A valve drive's gearbox is open underneath, and this part shuts it, keeps the grease in and carries the lower ends of the axles. x runs forward from the output axis.

The housing has a recess 2.5 mm deep, from x 33.2 to -139.2 and y ±55.7. Its rear corners are cut off from (-125, ±55.7) to (-139.2, ±30.5). A tray lies directly below, from x -76 forward. M4 threads are at (27.5, ±47.5), (-69, ±50) and (-121.5, ±50). The screws at x -69 come up through the tray and hold it too, and the heads of the front two stand in an opening in it. A bracket slot in the housing's rear edge, 11 mm wide and centred on y 0, runs in to x -131.5.

The output turns in a 32 mm flanged bush. Axles fixed in the housing end here: 6 mm at (-56.5, -15.1), 4 mm at (-90.3, -27.5), 3 mm at (-103.5, -2.7) and (-74.8, 22.2). A 3 mm pin slides through at (-94.3, 18.8). The 6 mm axle pushes sideways with up to 1.1 kN. We build 10,000 a year, for splashed plant rooms.

A flat plate is enough, since from x -76 forward the tray leaves no room below the recess except in its opening. I stamp it from 2.5 mm galvanised sheet, which fills the recess flush.

Steel carries the axles in this thickness. At 1.1 kN the 6 mm axle presses on its hole with 1,100 / (6 x 2.5) = 73 MPa. The smallest hole is 3.05 mm, wider than the sheet is thick, so a punch can pierce it. The bearing holes are then finished to size.

The axles are already fixed in the housing, and the plate has to slip over all four and the sliding pin at once. Those five holes are therefore 0.05 mm over size. The bush is pressed into a 32 mm hole.

The edge stays 0.4 mm inside the recess's mouth, which leaves room for a bead of sealant. Six 4.5 mm holes give the M4 screws play. An 8 mm wide notch in the rear edge opens onto the bracket slot.

CAD program (build123d, mm):

```python
"""Gear plate."""

from math import cos, radians, sin
from build123d import *

CUT = Mode.SUBTRACT
ON_AXIS = [(0, 0)]


def polar(r, angle, about=(0, 0)):
    return about[0] + r * cos(radians(angle)), about[1] + r * sin(radians(angle))


def paired(*points):
    """The points and their mirror images across the x axis."""
    return [*points, *((x, -y, *r) for x, y, *r in reversed(points))]


BOX_X, BOX_Y = (-141, 35), 57.5
BOX = paired((BOX_X[1], BOX_Y, 4.5), (-126, BOX_Y, 4.5), (BOX_X[0], 31, 20))
SLOT_X = -131.5
NOTCH_W = 8
PLATE_T = 2.5
PLATE_HOLE = 4.5
SKIRT = 1.8
REAR_SCREWS, FRONT_SCREWS, TRAY_SCREWS = paired((-121.5, 50)), paired((27.5, 47.5)), paired((-69, 50))
PLATE_SCREWS = REAR_SCREWS + FRONT_SCREWS + TRAY_SCREWS
BEARING_D = 32
PINION = 12
STAGES = [(1.5, 66, 0.1), (1, 60, 0.12), (0.7, 68, 0.15), (0.6, 66, 0.18), (0.6, 54, 0.2), (0.5, 56, 0.2)]
BEARINGS = [195, 200, 118, 67, 10, -50]  # the way from each wheel to its pinion
AXES = [(0, 0)]
for (module, count, _), way in zip(STAGES, BEARINGS):
    AXES.append(polar(module * (count + PINION) / 2, way, AXES[-1]))
AXLE_D = [None, 6, 4, 3, 3, 3, 2.3]
AXLE_SLIP = 0.05


def upward(faces):
    return Sketch([f if f.normal_at().Z > 0 else -f for f in faces])


def outline(corners, grow=0):
    """A polygon of (x, y) or (x, y, radius) corners."""
    with BuildSketch() as s:
        Polygon(*(c[:2] for c in corners), align=None)
        for x, y, *radius in corners:
            if radius:
                fillet(s.vertices().sort_by_distance((x, y, 0))[0], radius[0])
        if grow:
            offset(amount=grow)
    return upward(s.faces())


def rectangle(xs, ys, *radius):
    return outline([(xs[i], ys[j], *radius) for i, j in ((0, 0), (1, 0), (1, 1), (0, 1))])


def circles(places, d):
    with BuildSketch() as s:
        with Locations(*places):
            Circle(d / 2)
    return s.sketch


def prism(sketch, z0, z1, draft=0, mode=Mode.ADD, plane=Plane.XY):
    """Extrudes a sketch from z0 to z1, up or down, narrowing by the draft."""
    solids = [Solid.extrude(f, (0, 0, z1 - z0)) for f in sketch.faces()]
    if draft:
        solids = [s.draft([f for f in s.faces() if abs(f.normal_at().Z) < 0.5], Plane.XY if z1 > z0 else -Plane.XY, draft) for s in solids]
    return add([s.moved(plane.location * Pos(0, 0, z0)) for s in solids], mode=mode)


def gear_plate_outline():
    return outline(BOX, -SKIRT - 0.4) - rectangle((BOX_X[0] - 5, SLOT_X - 1.5), (-NOTCH_W / 2, NOTCH_W / 2), 2)


with BuildPart() as p:
    prism(gear_plate_outline(), 0, PLATE_T)
    for places, d in ((ON_AXIS, BEARING_D), (PLATE_SCREWS, PLATE_HOLE), *(([AXES[k]], AXLE_D[k] + AXLE_SLIP) for k in range(1, 6))):
        prism(circles(places, d), 0, PLATE_T, mode=CUT)

result = p.part
```
